White outer skin of a passenger robot's left wall. Positions: mm forward of the middle / above the floor; depth outward from the seam with the inner liner.

- Wall's rear edge: -472 below 259, -341 up to 884, -472 from 1,000 to 1,232. The liner's rim lies 5 inside this line and reaches 4 deep into the shell.
- Front cover: 393 up to 800, then 366/1,200 and 243/1,333. A horn joins on the line 189/1,305 to 243/1,333.
- Display frame: 585 x 987, centre 0/695, face 30 deep.
- Round 18 mm sensors: 314/241, 314/215, -323/237, -323/211. Slots 12 x 22: 314/274, -365/224.
- Bumper stubs, 20 x 22, moving 6 lengthwise: mid-travel -384/107 and 294/176.
- Proximity sensor, 8 mm stem, looking out and astern at 1,119 height.
- Wheel: 165 diameter, axle -80/82.5, hub 17 deep.
- Bumper tube passes 34 deep.
- Held by screws from inside, into 7 blocks and 6 cleats that are bonded to the shell's back.
- Knocks from luggage; 100 a year.

At 100 a year a skin 1.3 m tall can't pay for an injection mould, so it is vacuum formed from ABS, 3 mm thick, over a single form. The face lies 30 mm deep, flush with the display frame and 4 mm inside the bumper tube.

Forming wants sloping sides. A curved bevel, 14 to 50 mm wide, runs round the edges down to the seam; it leans 5° or more at its steepest, and the end at the horn leans 2°. The bevel also stiffens the rim. The skirt's front corner rises in an easy curve, so that the shell fits our router's table.

Openings are routed after forming:
- The display window leaves 1.5 mm all round.
- The stub windows, 32 x 27 mm, leave 3 mm beyond the travel.
- A notch 175 mm long in the skirt's underside reaches 23 mm deep and clears the hub by 6 mm, while the face outside stays whole.

The 8 mm sensor hole is drilled square to the rear bevel, which already faces out and astern.

CAD program (build123d, mm):

```python
"""Left shell. x runs forward from the middle, y up from the floor, and depth from the seam toward -z.

It is built as the right shell, toward +z, and then mirrored.
"""

import functools
import math
from build123d import *

UP = (Align.CENTER, Align.CENTER, Align.MIN)
SHELL_DEPTH = 30
SKIN = 3
REAR_Y, WAIST_Y, FRONT_Y = -472, -341, 393
SKIRT_Z, FOOT_Z, WALL_Z = 42, 259, 1232
NOTCH_Y, NOTCH_Z = 206, 1280  # back of the recess under the console
HORN_IN, HORN_OUT = (189, 1305), (243, 1333)  # the seam across the horn
FRONT_EDGE = [(FRONT_Y, 800, 1500, 50), (366, 1200, 220, 26)]
REAR_EDGE = [(REAR_Y, WALL_Z, 75, 32), (REAR_Y, 1000, 60, 26), (WAIST_Y, 884, 10, 32), (WAIST_Y, FOOT_Z, 20, 15), (REAR_Y, FOOT_Z, 58, 32)]
SEAM_DRAFT = 2  # the wall's edges run straight on through the seam, where a steep end closes the shell
HOOD = (*(out + (out - edge) / 6 for out, edge in zip(HORN_OUT, FRONT_EDGE[1])), 240)
HORN_PAST = [2 * inner - notch for inner, notch in zip(HORN_IN, (NOTCH_Y, NOTCH_Z))]
SKIRT_KNEE_R = 1100  # an easy curve, so that the shell fits the router's table
WALL = [(REAR_Y, SKIRT_Z, 36, 22), (140, SKIRT_Z, SKIRT_KNEE_R, 22), (352, 104, 60, 34), (FRONT_Y, 160, 70, 50), *FRONT_EDGE,
        (*HOOD[:2], 12, 10), (*HORN_PAST, 12, 14), (NOTCH_Y, NOTCH_Z, 30, 16), (NOTCH_Y, WALL_Z, 15, 24), *REAR_EDGE]
WHEEL_NOTCH, WHEEL_NOTCH_R = (175, 26, 23), 8  # in the skirt's underside, which curls in toward the drive wheel
BEVEL_BULGE = (0.12, 0.37)  # control point of the bevel's curve, as shares of its width and depth
BEVEL_BLEND = (4, 0.2)  # its blend into the face: width on the face, share of the way to the control point
DISPLAY_Z = 695
BEZEL = (585, 987)
BEZEL_R = 6
BEZEL_GAP = 1.5
PROBE_D, PROBES = 18, [(314, 241), (314, 215), (-323, 237), (-323, 211)]  # ultrasonic pairs
RANGER, RANGERS, WINDOW_R = (12, 22), [(314, 274), (-365, 224)], 3.5  # infrared range finders
EYE_Z = 1119
EYE_STEM = 8
BUMPERS = {"Rear": (-1, -387, -492, 107), "Front": (1, 297, 412, 176)}
STUB_WINDOW = (32, 27)
BUMPER_TRAVEL = 6
AXLE_Y = -80


def heading(a, b):
    return Vector(b[0] - a[0], b[1] - a[1]).normalized()


def left_of(way):
    return Vector(-way.Y, way.X)


def moved(corners, gaps, closed=True):
    """The corners (u, v, radius) after each edge has moved to its left by its gap."""
    count, out = len(corners), []
    gaps = gaps if isinstance(gaps, list) else [gaps] * count
    for k, (u, v, r, *_) in enumerate(corners):
        a, b = heading(corners[k - 1], corners[k]), heading(corners[k], corners[(k + 1) % count])
        if not closed and k in (0, count - 1):
            spot = Vector(u, v) + left_of(a if k else b) * gaps[k]
        else:
            turn = a.cross(b).Z
            spot = Vector(u, v) + (b * gaps[k - 1] - a * gaps[k]) / turn
            r = r and max(r - math.copysign(1, turn) * (gaps[k - 1] + gaps[k]) / 2, 0.5)
        out.append((spot.X, spot.Y, r))
    return out


def rounded(corners):
    """A closed wire in the XY plane through the corners (u, v, radius)."""
    arcs, edges = [], []
    for before, corner, after in zip([corners[-1], *corners], corners, [*corners[1:], corners[0]]):
        a, b, spot = heading(before, corner), heading(corner, after), Vector(*corner[:2])
        reach = corner[2] * math.tan(math.radians(a.get_angle(b)) / 2)
        arcs.append((spot - a * reach, a, spot + b * reach))
    for (start, way, end), following in zip(arcs, [*arcs[1:], arcs[0]]):
        if start != end:
            edges.append(Edge.make_tangent_arc(start, way, end))
        edges.append(Edge.make_line(end, following[0]))
    return Wire(edges)


def facing(at, out, x=None):
    """A place whose z axis points along out."""
    out = Vector(out)
    return Plane(at, x or ((0, 1, 0) if abs(out.X) > 0.9 else (1, 0, 0)), out).location


def bevel(width, depth, wall=0):
    """Points (inset, depth under the face) and outward normals along a bevel, or along the inside of its wall."""
    crease, bulge = Vector(width, 0), Vector(BEVEL_BULGE[0] * width, BEVEL_BULGE[1] * depth)
    shoulder, out = crease + (bulge - crease) * BEVEL_BLEND[1], []
    for p0, p1, p2, steps in ((Vector(width + BEVEL_BLEND[0], 0), crease, shoulder, 50), (shoulder, bulge, Vector(0, depth), 66)):
        for t in (k / 50 for k in range(steps)):
            normal = left_of(((p1 - p0) * (1 - t) + (p2 - p1) * t).normalized())
            out.append((p0 * (1 - t) ** 2 + p1 * 2 * t * (1 - t) + p2 * t * t - normal * wall, normal))
    return out


@functools.cache
def inset_at(width, depth, wall, level):
    points = [p for p, _ in bevel(width, depth, wall)]
    a, b = next((a, b) for a, b in zip(points, points[1:]) if a.Y - 1e-6 <= level <= b.Y)
    return a.X + (b.X - a.X) * (level - a.Y) / (b.Y - a.Y)


def dished(corners, depth, wall=0, past=0, blend=(0, 0.25, 1)):
    """A flat face at z = depth, bevelled down to its outline at z = 0; with wall, the room inside, which runs past the rim."""
    def loft_through(top, bottom, shares):
        levels = [top + (bottom - top) * share for share in shares]
        return Solid.make_loft([Pos(0, 0, depth - level) * rounded(moved(corners, [inset_at(c[3], depth, wall, level) for c in corners])) for level in levels])

    shoulder = wall + BEVEL_BLEND[1] * BEVEL_BULGE[1] * (depth - 2 * wall)
    crown, side = loft_through(wall, shoulder, blend), loft_through(shoulder, depth + past, (0, 0.17, 0.4, 0.68, 1))
    return Solid(Shell([*crown.faces().sort_by(Axis.Z)[1:], *side.faces().sort_by(Axis.Z)[:-1]]))


STUB_WINDOWS = [(stub_y - way * BUMPER_TRAVEL / 2, z) for way, stub_y, _, z in BUMPERS.values()]


def eye_place():
    """On the bevel of the left wing's rear edge, in the left shell's coordinates."""
    spot, normal = bevel(REAR_EDGE[0][3], SHELL_DEPTH)[82]
    return facing((REAR_Y + spot.X, EYE_Z, spot.Y - SHELL_DEPTH), (normal.X, 0, normal.Y), (0, 1, 0))


@functools.cache
def shell_body(wall=0, past=0):
    """A shell's outer shape; with wall, the room inside it."""
    blank = dished(WALL, SHELL_DEPTH, wall, past)
    end = facing(HORN_IN, left_of(heading(HORN_IN, HORN_OUT)), (0, 0, 1)) * Rot(0, SEAM_DRAFT, 0) * Pos(0, 0, -wall)
    with BuildPart() as body:
        add(blank)
        with Locations(end):
            Box(4 * SHELL_DEPTH, 6 * SHELL_DEPTH, 2 * SHELL_DEPTH, align=UP, mode=Mode.SUBTRACT)
        if not wall:
            fillet([edge for edge in body.faces().filter_by(Plane(end))[0].edges() if edge.center().Z > 1], SKIN)
    return body.part


def shell_windows():
    with BuildSketch(Plane.XY.offset(SHELL_DEPTH + 1)) as windows:
        with Locations((0, DISPLAY_Z)):
            RectangleRounded(BEZEL[0] + 2 * BEZEL_GAP, BEZEL[1] + 2 * BEZEL_GAP, BEZEL_R + BEZEL_GAP)
        with Locations(*PROBES):
            Circle(PROBE_D / 2)
        with Locations(*RANGERS):
            RectangleRounded(*RANGER, WINDOW_R)
        with Locations(*STUB_WINDOWS):
            RectangleRounded(*STUB_WINDOW, WINDOW_R)
    return windows.sketch


def wheel_notch():
    with BuildSketch() as notch:
        with Locations((AXLE_Y, SKIRT_Z + WHEEL_NOTCH_R)):
            RectangleRounded(*WHEEL_NOTCH[:2], WHEEL_NOTCH_R)
    return notch.sketch


@functools.cache
def make_right_shell():
    """Formed white ABS, the mirror image of the left one"""
    body, room, windows, notch = shell_body(), shell_body(SKIN, 1), shell_windows(), wheel_notch()
    with BuildPart() as shell:
        add(body)
        add(room, mode=Mode.SUBTRACT)
        extrude(windows, -2 * SKIN, mode=Mode.SUBTRACT)
        extrude(notch, WHEEL_NOTCH[2], both=True, mode=Mode.SUBTRACT)
    return shell.part


blank = make_right_shell().mirror(Plane.XY)
with BuildPart() as shell:
    add(blank)
    with Locations(eye_place()):
        Cylinder(EYE_STEM / 2, 4 * SKIN, mode=Mode.SUBTRACT)

result = shell.part
```
